This panel closes the rear end of a robot's hollow aluminium base and carries every line that enters it; 1,000 are needed a year for dry indoor halls. It lies flush in a recess 118.5 mm wide, 149.5 mm high and 2.5 mm deep with 4.25 mm corners, over four M3 threads at ±54 mm across and ±69.5 mm up from the recess's centre. It must hold a cable gland with a 37 mm thread and a 46 mm nut, two air unions with M12 threads and one with M14 (nuts 14 and 17 mm across flats), a 15-pin D connector with jack screws 33.3 mm apart whose plug shell must pass through, and an earth connection on the inside.

The recess settles the outline: 118 × 149 mm with 4 mm corners leaves 0.25 mm all round, and a thickness of 2.5 mm brings it flush. I laser-cut it from DC01 steel, which takes a welded earth stud on the inside, so no extra screw shows. The program doesn't draw the stud: it is an M4 × 10, welded 36 mm off the middle on the gland's side and 36.5 mm above the panel's centre. Every opening comes from the same cut, so no tool is needed.

The gland hole is 37.4 mm and sits 19 mm off the middle. In the middle, the corners of its nut would reach 26.6 mm out and could meet the nut of a union in the column at 34 mm. The three unions stand one above the other, 21.5 mm apart, which leaves room between their nuts.

The D connector's opening is 28.8 × 11.4 mm, so the plug's shell passes through it, and a slot across it takes the jack screws. The four corner holes are countersunk, so nothing stands proud around the edge.

CAD program (CadQuery, mm):

```python
"""Rear panel, seen from outside. y = 0 is the base's underside, 81.5 mm below the panel's centre; z = 0 is the inner face."""

import math
import cadquery as cq

CLEAR = {3: 3.4, 4: 4.5, 5: 5.5, 6: 6.6, 8: 9}
PANEL_W = 118
PANEL_H = 149
PANEL_Z = 81.5
PANEL_T = 2.5
PANEL_R = 4
PANEL_SCREWS = [(y, PANEL_Z + z) for y in (-54, 54) for z in (-69.5, 69.5)]
GLAND_AT = (-19, 56)
GLAND_THREAD = 37
BASE_UNIONS = [(34, 100.5), (34, 79), (34, 57.5)]
BASE_DSUB = (24, 32)
UNION_THREADS = (12, 12, 14)
DSUB_PITCH = 33.3
DSUB_CUT = (28.8, 11.4, 3.4)


def tan(angle):
    return math.tan(math.radians(angle))


def dsub_outline(width, height, corner):
    top = width / 2 + corner * (1 / tan(40) - 1)
    bottom = top - height / tan(80)
    return (
        cq.Workplane("XY")
        .polyline([(-bottom, -height / 2), (bottom, -height / 2), (top, height / 2), (-top, height / 2)])
        .close()
        .extrude(PANEL_T)
        .edges("|Z")
        .fillet(corner)
    )


def dsub_cut_out():
    slot = cq.Workplane("XY").slot2D(DSUB_PITCH + 3.2, 3.2).extrude(PANEL_T)
    return dsub_outline(*DSUB_CUT).union(slot)


def rear_panel_blank():
    blank = (
        cq.Workplane("XY", origin=(0, PANEL_Z, 0))
        .box(PANEL_W, PANEL_H, PANEL_T, centered=(True, True, False))
        .edges("|Z")
        .fillet(PANEL_R)
        .faces(">Z")
        .workplane(origin=(0, 0, 0))
        .pushPoints([GLAND_AT])
        .hole(GLAND_THREAD + 0.4)
    )
    for place, thread in zip(BASE_UNIONS, UNION_THREADS):
        blank = blank.pushPoints([place]).hole(thread + 0.4)
    return blank.cut(dsub_cut_out().translate((*BASE_DSUB, 0)))


# Holes for ISO 10642 M3.
panel = (
    rear_panel_blank()
    .faces(">Z")
    .workplane(origin=(0, 0, 0))
    .pushPoints(PANEL_SCREWS)
    .cskHole(CLEAR[3], 2 * 1.12 * 3, 90)
)

result = panel
```
